Design the body of an air-driven three-jaw gripper; it is both cylinder and jaw guide. Heights are from the robot's plate.

A cover fills the first 12 mm, on twelve M8 screws on a 216 mm circle. Three M12 bolts on a 220 mm circle, midway between the jaws, clamp everything to the robot. A 185 mm piston, 19 thick, travels 30 mm from the cover at up to 8 bar. Its rod bush is 80 mm across and tops out at 72. Above it a three-armed wedge, 114 mm across, works between 72.7 and 126.7.

The steel jaws slide just over a floor at 85, 120° apart. They are 39.2 wide, with three ribs a side at 8, 18 and 28 over the floor, and reach 132 mm from the axis when open. Each finger pushes with 6.6 kN, 210 mm above its jaw.

Two G1/4 ports feed the two sides of the piston. Keep within 325 mm diameter; the whole gripper may weigh 25 kg. We need 200 a year.

The mass limit rules out steel, and 200 a year don't repay a casting die when bore and guideways need machining anyway. So it is 7075-T6, turned and milled from solid, then hard-anodised for the sliding faces.

The cylinder is bored straight in. At 185 mm it leaves 11 mm to the bolt holes. Its roof lies at 12 + 19 + 30 = 61 mm and stops the piston, 24 mm below the guide floor.

The guideways are 40 mm wide with three grooves a side, 5.5 deep, with 15° flanks and R0.8 roots, because the fingers try to lever the jaws out. They run to 139 mm from the axis, 7 beyond the open jaws. Between them the top tier is cut back to a ledge at 89 mm, where the M12 heads sit and a key reaches them.

One port leads down to the cover. The other leads up, across above the roof and down into the cylinder.

The model, in FreeCAD:

```python
"""Housing."""

import FreeCAD as App
import Part
from FreeCAD import Vector
from math import acos, cos, radians, sin, sqrt, tan

JAW_ANGLES = (90, 210, 330)
FLAT_ANGLES = (30, 150, 270)
REAR = JAW_ANGLES[0]
LEFT_REAR = FLAT_ANGLES[1]
TRAVEL = 30  # of the piston
EDGE = 0.5
M3 = (3, 0.5, 2.5)
M4 = (4, 0.7, 3.3)
M5 = (5, 0.8, 4.2)
M8 = (8, 1.25, 6.8)
M8_FINE = (8, 1, 7)
G14 = (13.157, 1.337, 11.8)
DRILL_POINT = 140
BODY_D = 292
SEAM_Z, LEDGE_UNDER_Z, LEDGE_Z, TOP_Z = 12, 64, 89, 127
BARREL_JAW_FLAT, BARREL_FLAT, BARREL_R = 118, 121.5, 30
MOUTH_FLAT, LEDGE_FLAT, TOP_FLAT = 139, 130, 108
TOP_CHAMFER = 2
MOUNT_PCD, MOUNT_D = 220, 13  # for three M12 bolts
RELIEF_R, RELIEF_BLEND = 12, 5
TOP_HOLE_AT, TOP_HOLE_SIDE = 80, 32  # M5, for the optional dust cover
MOUTH_HOLE_SIDE, MOUTH_HOLE_ZS = 35, (96.5, 107.5)
M5_DEPTHS = (11, 14)  # thread and drill
GUIDE_W, GUIDE_Z = 40, 85
FLOOR_RELIEF_W, FLOOR_RELIEF_DEPTH = 19, 0.5
FLOOR_RELIEF_AT = 100  # its inner end
TOOTH_FIRST, TOOTH_PITCH, TOOTH_COUNT = 8, 10, 3
TOOTH_HEIGHTS = [TOOTH_FIRST + k * TOOTH_PITCH for k in range(TOOTH_COUNT)]  # over the guide floor
TOOTH_DEPTH, TOOTH_TIP, FLANK = 5.5, 4, 15
TOOTH_ROOT_R = 0.8
TIP_PLAY = 0.6
JAW_TOP = 43.5
RIB_TIP = GUIDE_W / 2 + TOOTH_DEPTH - TIP_PLAY
CHAMBER_FLAT, CHAMBER_JAW_FLAT, CHAMBER_LEAD = 33, 28, 1
CHAMBER_ARM, CHAMBER_ARM_W, CHAMBER_R, CHAMBER_Z = 62, 30, 11, 71.5
BORE, PISTON_H = 185, 19
ROOF_Z = SEAM_Z + PISTON_H + TRAVEL
SEAL_LEAD, SEAL_LEAD_RISE = 1.5, 0.7  # lead-in where an O-ring passes
BUSH_SEAT_D = 80
BUSH_TOP_Z = 72
BASE_SCREW_PCD = 216
BASE_SCREW_ANGLES = (-45, -11, 11, 45)  # about each mounting hole, clear of the air risers and switch grooves
BASE_HOLE = 9
BASE_CLEAR_DEPTH, BASE_DEPTHS = 10, (29, 32)  # the threads begin deep in the housing, so that the screws stretch and keep their preload
DOWEL_AT = 120
DOWEL_ANGLES = (120, 300)
DOWEL_TIGHT, DOWEL_TIGHT_DEPTH = 5.98, 12  # reamed, in the housing
PORT_ANGLE, PORT_SIDE, PORT_Z, PORT_DEPTHS = 30, 38, 47, (12, 15)
A_SIDE, B_SIDE = -PORT_SIDE, PORT_SIDE
AIR_D = M8[2]  # the cross drillings are at the plug's tap drill size
RISER_D = 7
RISER_PAST = 4
RISER_AT, DROP_AT, CROSS_Z = 96, 74, 76
PLUG_DEPTHS = (10, 13)
NIPPLE_FLAT, NIPPLE_SEAT_D = 118, 16
GREASE_AT = 86
GREASE_D = 4
GREASE_PAST = 2
LID_SCREW_AT = 38
LID_HOLE = 5.1
M3_DEPTHS = (8, 10)
PLATE_AT, PLATE_L, PLATE_W, PLATE_R = 70, 60, 26, 4
PLATE_CLIP, PLATE_CLIP_ANGLE = 11, 30
PLATE_SCREW_SIDE = 20
PLATE_T = 4
INLAY_GAP = 0.25
SPRING_POCKET_D, SPRING_POCKET_Z = 18, 95  # for the optional push star
GROOVE_W, GROOVE_EDGE = 11, 1
GROOVE_FLAT = 107
GROOVE_END_Z = 62
C_SLOT_D, C_SLOT_AT, C_SLOT_END_Z = 4.2, 105.6, 61.5  # 4 mm C-slot, open below: a switch clamps anywhere along the stroke
SENSOR_AT = 124
SENSOR_HOLE = 8.5
HOLDER_H = 14
HOLDER_SCREW_SIDE = 11
M4_DEPTHS = (12, 14)
CONNECTOR_Z = 27
CLIP_SIDE = 48
CLIP_HOLE_AT = 10.5


def turned(angle, out, side=0.0):
    """The point that lies so far out along a ray from the axis, and so far to its left."""
    c, s = cos(radians(angle)), sin(radians(angle))
    return out * c - side * s, out * s + side * c


def spots(angles, out, sides=(0,)):
    return [turned(angle, out, side) for angle in angles for side in sides]


def wall(angle, flat):
    """An upright face seen from outside: x to the ray's left, y the height."""
    upright = App.Rotation(Vector(0, 0, 1), angle + 90) * App.Rotation(Vector(1, 0, 0), 90)
    return App.Placement(Vector(*turned(angle, flat), 0), upright)


def above(z, points):
    return [App.Placement(Vector(x, y, z), App.Rotation()) for x, y in points]


def below(z, points):
    return [App.Placement(Vector(x, y, z), App.Rotation(Vector(1, 0, 0), 180)) for x, y in points]


def radial(z, angles, out):
    """Places so far out from the axis, with x along the ray."""
    return [App.Placement(Vector(*turned(angle, out), z), App.Rotation(Vector(0, 0, 1), angle)) for angle in angles]


MOUNT_SPOTS = spots(FLAT_ANGLES, MOUNT_PCD / 2)
BASE_SCREW_SPOTS = spots([angle + turn for angle in FLAT_ANGLES for turn in BASE_SCREW_ANGLES], BASE_SCREW_PCD / 2)
DOWEL_SPOTS = spots(DOWEL_ANGLES, DOWEL_AT)
RISER_A, RISER_B = spots([PORT_ANGLE], RISER_AT, (A_SIDE, B_SIDE))
DROP_SPOT = turned(PORT_ANGLE, DROP_AT, B_SIDE)
TOP_HOLE_SPOTS = spots(JAW_ANGLES, TOP_HOLE_AT, (-TOP_HOLE_SIDE, TOP_HOLE_SIDE))
LID_SCREW_SPOTS = spots(FLAT_ANGLES, LID_SCREW_AT)
PLATE_SPOTS = spots(FLAT_ANGLES, PLATE_AT)
PLATE_SCREW_SPOTS = spots(FLAT_ANGLES, PLATE_AT, (-PLATE_SCREW_SIDE, PLATE_SCREW_SIDE))
SENSOR_SPOTS = spots(JAW_ANGLES, SENSOR_AT)
C_SLOT_SPOTS = spots(JAW_ANGLES, C_SLOT_AT)
MOUTH_HOLES = [(side, z) for side in (-MOUTH_HOLE_SIDE, MOUTH_HOLE_SIDE) for z in MOUTH_HOLE_ZS]
HOLDER_Z = LEDGE_UNDER_Z - HOLDER_H / 2
HOLDER_HOLES = [(side, HOLDER_Z) for side in (-HOLDER_SCREW_SIDE, HOLDER_SCREW_SIDE)]
CLIP_HOLES = [(side, CONNECTOR_Z + CLIP_HOLE_AT) for side in (-CLIP_SIDE, CLIP_SIDE)]
PORTS = [(A_SIDE, PORT_Z), (B_SIDE, PORT_Z)]
CROSS_PORT = (B_SIDE, CROSS_Z)
GREASE_END, NIPPLE_SIDE = turned(REAR - PORT_ANGLE, GREASE_AT)
NIPPLE_DEPTHS = (PLUG_DEPTHS[0], NIPPLE_FLAT - GREASE_END + GREASE_PAST)
NIPPLES = {PORT_ANGLE: [(-NIPPLE_SIDE, CROSS_Z), (NIPPLE_SIDE, CROSS_Z)], LEFT_REAR: [(NIPPLE_SIDE, CROSS_Z)]}
GREASE_SPOTS = spots(JAW_ANGLES, GREASE_AT)


def point_length(d, point=DRILL_POINT):
    return d / 2 / tan(radians(point / 2))


def revolved(outline):
    """A round body from its half section, (radius, height) point by point."""
    points = [Vector(r, 0, z) for r, z in outline]
    section = Part.Face(Part.makePolygon(points + points[:1]))
    return section.revolve(Vector(0, 0, 0), Vector(0, 0, 1), 360)


def bored(d, depth):
    """A flat-bottomed hole down from z = 0."""
    return Part.makeCylinder(d / 2, depth, Vector(0, 0, 0), Vector(0, 0, -1))


def drilled(d, depth, lead=0.0, point=DRILL_POINT):
    """A blind hole down from z = 0 with the drill's point, and a lead-in if one is given."""
    mouth = [(d / 2 + lead, 0), (d / 2, -lead)] if lead else [(d / 2, 0)]
    return revolved([(0, 0), *mouth, (d / 2, -depth), (0, -depth - point_length(d, point))])


def tapped(thread, depths):
    """A blind thread down from z = 0, and the tap drill's hole beyond it."""
    (d, _, core), (full, deep) = thread, depths
    return revolved([(0, 0), (d / 2, 0), (d / 2, -full), (core / 2, -full), (core / 2, -deep), (0, -deep - point_length(core))])


def sink(body, tool, places):
    """Takes a hole out of the body at each place."""
    return body.cut([tool.transformed(place.toMatrix()) for place in places]).removeSplitter()


def on_wall(angle, flat, points):
    return [wall(angle, flat) * App.Placement(Vector(side, z, 0), App.Rotation()) for side, z in points]


def polygon(points, radius=0.0, is_round=lambda corner: True):
    """A flat face at z = 0, whose chosen corners are round."""
    corners = [Vector(x, y, 0) for x, y in points]
    bends = []
    for i, corner in enumerate(corners):
        if radius and is_round(corner):
            back = (corners[i - 1] - corner).normalize()
            ahead = (corners[(i + 1) % len(corners)] - corner).normalize()
            half = back.getAngle(ahead) / 2
            middle = corner + (back + ahead).normalize() * (radius / sin(half) - radius)
            bends.append((corner + back * (radius / tan(half)), middle, corner + ahead * (radius / tan(half))))
        else:
            bends.append((corner,))
    edges = []
    for i, bend in enumerate(bends):
        if len(bend) == 3:
            edges.append(Part.Arc(*bend).toShape())
        edges.append(Part.LineSegment(bend[-1], bends[(i + 1) % len(bends)][0]).toShape())
    return Part.Face(Part.Wire(edges))


def slot(length, width):
    """A face with round ends, long along x."""
    r = width / 2
    x = length / 2 - r
    return Part.Face(Part.Wire([
        Part.LineSegment(Vector(-x, -r, 0), Vector(x, -r, 0)).toShape(),
        Part.Arc(Vector(x, -r, 0), Vector(x + r, 0, 0), Vector(x, r, 0)).toShape(),
        Part.LineSegment(Vector(x, r, 0), Vector(-x, r, 0)).toShape(),
        Part.Arc(Vector(-x, r, 0), Vector(-x - r, 0, 0), Vector(-x, -r, 0)).toShape(),
    ]))


def prism(face, low, high):
    return face.translated(Vector(0, 0, low)).extrude(Vector(0, 0, high - low))


def narrowing(mouth, end, depth):
    """A sloped body down from the mouth at z = 0 to its smaller end."""
    return Part.makeLoft([mouth.OuterWire, end.OuterWire.translated(Vector(0, 0, -depth))], True, True)


def six_sided(jaw_flat, flat, radius):
    """Three sides toward the jaws and three between them, with round corners."""
    half = (2 * flat - jaw_flat) / sqrt(3)
    return polygon(spots(JAW_ANGLES, jaw_flat, (-half, half)), radius)


def barrel_outline():
    return six_sided(BARREL_JAW_FLAT, BARREL_FLAT, BARREL_R)


def chamber_flats(gap=0.0):
    return six_sided(CHAMBER_JAW_FLAT + gap, CHAMBER_FLAT + gap, CHAMBER_R + gap)


def ledge_body():
    """The ledge's outline, from z = 0 to the top."""
    body = Part.makeCylinder(BODY_D / 2, TOP_Z)
    # A triangle's corners lie twice as far out as its flats
    body = body.common(prism(polygon(spots(FLAT_ANGLES, 2 * MOUTH_FLAT)), 0, TOP_Z))
    body = body.common(prism(polygon(spots(JAW_ANGLES, 2 * LEDGE_FLAT)), 0, TOP_Z))
    return body.removeSplitter()


def top_triangle():
    """The top tier before its corners are cut: three long flats, each with a blended bolt relief."""
    relief_out = MOUNT_PCD / 2
    blend_out = TOP_FLAT - RELIEF_BLEND
    reach = RELIEF_R + RELIEF_BLEND  # between the centres of relief and blend
    blend_side = sqrt(reach**2 - (relief_out - blend_out)**2)
    turn = acos((relief_out - blend_out) / reach) / 2
    flat_end = (TOP_FLAT, blend_side)
    middle = (blend_out + RELIEF_BLEND * cos(turn), blend_side - RELIEF_BLEND * sin(turn))
    touch = (relief_out - (relief_out - blend_out) * RELIEF_R / reach, blend_side * RELIEF_R / reach)
    half = [flat_end, middle, touch]
    relief = [(out, -side) for out, side in half] + [(relief_out - RELIEF_R, 0)] + half[::-1]
    edges = []
    for angle in FLAT_ANGLES:
        p = [Vector(*turned(angle, out, side), 0) for out, side in relief]
        edges += [
            Part.LineSegment(Vector(*turned(angle - 60, 2 * TOP_FLAT), 0), p[0]).toShape(),
            Part.Arc(p[0], p[1], p[2]).toShape(),
            Part.Arc(p[2], p[3], p[4]).toShape(),
            Part.Arc(p[4], p[5], p[6]).toShape(),
            Part.LineSegment(p[6], Vector(*turned(angle + 60, 2 * TOP_FLAT), 0)).toShape(),
        ]
    return Part.Face(Part.Wire(edges))


def tooth_half(side, play=0.0):
    """Half the height of a guide groove, or with play of a rib, so far from the guideway's middle."""
    return TOOTH_TIP / 2 + (GUIDE_W / 2 + TOOTH_DEPTH - side) * tan(radians(FLANK)) - play


def toothed_section(root, tip, low, high):
    """The corners of a bar with three trapezoidal teeth on each side."""
    flank = [(side, tooth_half(side)) for side in (root, tip)]
    right = [(root, low)]
    for height in TOOTH_HEIGHTS:
        right += [(side, height - half) for side, half in flank] + [(side, height + half) for side, half in reversed(flank)]
    right.append((root, high))
    return right + [(-side, z) for side, z in reversed(right)]


def guideway_section():
    corners = toothed_section(GUIDE_W / 2, GUIDE_W / 2 + TOOTH_DEPTH, 0, JAW_TOP)
    return polygon(corners, TOOTH_ROOT_R, lambda corner: abs(corner.x) > RIB_TIP)


def star(reach, width, angles=JAW_ANGLES):
    """Three arms, which point at the jaws unless other angles are given."""
    crotch = width / 2 / sqrt(3)
    corners = ((crotch, -width / 2), (reach, -width / 2), (reach, width / 2))
    return [turned(angle, out, side) for angle in angles for out, side in corners]


def chamber_arms():
    return polygon(star(CHAMBER_ARM, CHAMBER_ARM_W), CHAMBER_R, lambda corner: corner.Length > CHAMBER_ARM)


def plate_outline(gap=0.0):
    """An oblong plate, long along y, its two corners toward the gripper's axis clipped."""
    x, y, clip = PLATE_W / 2, PLATE_L / 2, PLATE_CLIP * tan(radians(PLATE_CLIP_ANGLE))
    outline = polygon([(x, -y), (x, y), (clip - x, y), (-x, y - PLATE_CLIP), (-x, PLATE_CLIP - y), (clip - x, -y)], PLATE_R)
    return outline.makeOffset2D(gap) if gap else outline


# Top tier, ledge and cylinder barrel
housing = prism(top_triangle(), LEDGE_Z, TOP_Z)
housing = housing.makeChamfer(TOP_CHAMFER, [e for e in housing.Edges if e.CenterOfMass.z > TOP_Z - 0.01])
housing = housing.fuse(Part.makeCylinder(BODY_D, LEDGE_Z - LEDGE_UNDER_Z, Vector(0, 0, LEDGE_UNDER_Z)))
housing = housing.common(ledge_body())
housing = housing.fuse(prism(barrel_outline(), SEAM_Z, LEDGE_UNDER_Z)).removeSplitter()

# Cylinder and seat of the rod bush
bush = BUSH_SEAT_D / 2
housing = housing.cut(revolved([
    (0, SEAM_Z), (BORE / 2 + SEAL_LEAD_RISE, SEAM_Z), (BORE / 2, SEAM_Z + SEAL_LEAD), (BORE / 2, ROOF_Z),
    (bush + SEAL_LEAD_RISE, ROOF_Z), (bush, ROOF_Z + SEAL_LEAD), (bush, BUSH_TOP_Z), (0, BUSH_TOP_Z)]))

# Guideways with their floor reliefs, and the wedge chamber with its lead-in
guideway = guideway_section().extrude(Vector(0, 0, BODY_D / 2))
for angle in JAW_ANGLES:
    housing = sink(housing, guideway, on_wall(angle, 0, [(0, GUIDE_Z)]))
floor_relief = slot(2 * (MOUTH_FLAT - FLOOR_RELIEF_AT), FLOOR_RELIEF_W).extrude(Vector(0, 0, -FLOOR_RELIEF_DEPTH))
housing = sink(housing, floor_relief, radial(GUIDE_Z, JAW_ANGLES, MOUTH_FLAT))
chamber = prism(chamber_arms(), CHAMBER_Z, TOP_Z).fuse(prism(chamber_flats(), CHAMBER_Z, TOP_Z)).removeSplitter()
housing = housing.cut(chamber).removeSplitter()
chamber_lead = narrowing(chamber_flats(CHAMBER_LEAD), chamber_flats(-CHAMBER_LEAD), 2 * CHAMBER_LEAD)
housing = sink(housing, chamber_lead, above(TOP_Z, [(0, 0)]))

# Seats of the oblong plates, and the spring pockets
seat = plate_outline(INLAY_GAP).extrude(Vector(0, 0, -PLATE_T))
housing = sink(housing, seat, radial(TOP_Z, FLAT_ANGLES, PLATE_AT))
housing = sink(housing, bored(SPRING_POCKET_D, TOP_Z - SPRING_POCKET_Z), above(TOP_Z, PLATE_SPOTS))

# Holes from above
housing = sink(housing, tapped(M3, M3_DEPTHS), above(TOP_Z, LID_SCREW_SPOTS))
countersink = Part.makeCone(LID_HOLE / 2, 0, LID_HOLE / 2, Vector(0, 0, 0), Vector(0, 0, -1))
housing = sink(housing, countersink, above(TOP_Z, LID_SCREW_SPOTS))
housing = sink(housing, tapped(M5, M5_DEPTHS), above(TOP_Z - PLATE_T, PLATE_SCREW_SPOTS) + above(TOP_Z, TOP_HOLE_SPOTS))
housing = sink(housing, drilled(MOUNT_D, LEDGE_Z, EDGE), above(LEDGE_Z, MOUNT_SPOTS))

# Holes from below
housing = sink(housing, tapped(M8, BASE_DEPTHS), below(SEAM_Z, BASE_SCREW_SPOTS))
housing = sink(housing, drilled(BASE_HOLE, BASE_CLEAR_DEPTH), below(SEAM_Z, BASE_SCREW_SPOTS))
housing = sink(housing, drilled(DOWEL_TIGHT, DOWEL_TIGHT_DEPTH, EDGE), below(SEAM_Z, DOWEL_SPOTS))
housing = sink(housing, drilled(C_SLOT_D, C_SLOT_END_Z - SEAM_Z), below(SEAM_Z, C_SLOT_SPOTS))
housing = sink(housing, drilled(SENSOR_HOLE, GUIDE_Z - LEDGE_UNDER_Z), below(LEDGE_UNDER_Z, SENSOR_SPOTS))

# Under and beside each guideway's mouth: switch groove, holder screws, dust cover screws
upright = App.Placement(Vector(0, 0, 0), App.Rotation(Vector(0, 0, 1), 90))
groove = slot(2 * GROOVE_END_Z, GROOVE_W).extrude(Vector(0, 0, BARREL_JAW_FLAT - GROOVE_FLAT))
groove_edge = narrowing(slot(2 * (GROOVE_END_Z + GROOVE_EDGE), GROOVE_W + 2 * GROOVE_EDGE),
                        slot(2 * (GROOVE_END_Z - GROOVE_EDGE), GROOVE_W - 2 * GROOVE_EDGE), 2 * GROOVE_EDGE)
for angle in JAW_ANGLES:
    housing = sink(housing, groove, [wall(angle, GROOVE_FLAT) * upright])
    housing = sink(housing, groove_edge, [wall(angle, BARREL_JAW_FLAT) * upright])
    housing = sink(housing, tapped(M4, M4_DEPTHS), on_wall(angle, BARREL_JAW_FLAT, HOLDER_HOLES))
    housing = sink(housing, tapped(M5, M5_DEPTHS), on_wall(angle, MOUTH_FLAT, MOUTH_HOLES))
housing = sink(housing, tapped(M4, M4_DEPTHS), on_wall(REAR, BARREL_JAW_FLAT, CLIP_HOLES))

# Air: A runs down to the cover's channel; B up, across and down through the roof
housing = sink(housing, tapped(G14, PORT_DEPTHS), on_wall(PORT_ANGLE, BARREL_FLAT, PORTS))
housing = sink(housing, drilled(AIR_D, BARREL_FLAT - RISER_AT), on_wall(PORT_ANGLE, BARREL_FLAT, PORTS))
housing = sink(housing, drilled(RISER_D, PORT_Z - SEAM_Z + RISER_PAST), below(SEAM_Z, [RISER_A]))
housing = sink(housing, drilled(RISER_D, CROSS_Z - SEAM_Z + RISER_PAST), below(SEAM_Z, [RISER_B]))
housing = sink(housing, drilled(RISER_D, CROSS_Z - ROOF_Z + RISER_PAST), below(ROOF_Z, [DROP_SPOT]))
housing = sink(housing, drilled(AIR_D, LEDGE_FLAT - DROP_AT), on_wall(PORT_ANGLE, LEDGE_FLAT, [CROSS_PORT]))
housing = sink(housing, tapped(M8, PLUG_DEPTHS), on_wall(PORT_ANGLE, LEDGE_FLAT, [CROSS_PORT]))

# Grease: from each nipple in under a guideway, and up through its floor
for angle, points in NIPPLES.items():
    housing = sink(housing, bored(NIPPLE_SEAT_D, LEDGE_FLAT - NIPPLE_FLAT), on_wall(angle, LEDGE_FLAT, points))
    housing = sink(housing, tapped(M8_FINE, NIPPLE_DEPTHS), on_wall(angle, NIPPLE_FLAT, points))
housing = sink(housing, drilled(GREASE_D, GUIDE_Z - CROSS_Z), above(GUIDE_Z, GREASE_SPOTS))

result = housing
Part.show(result)
```
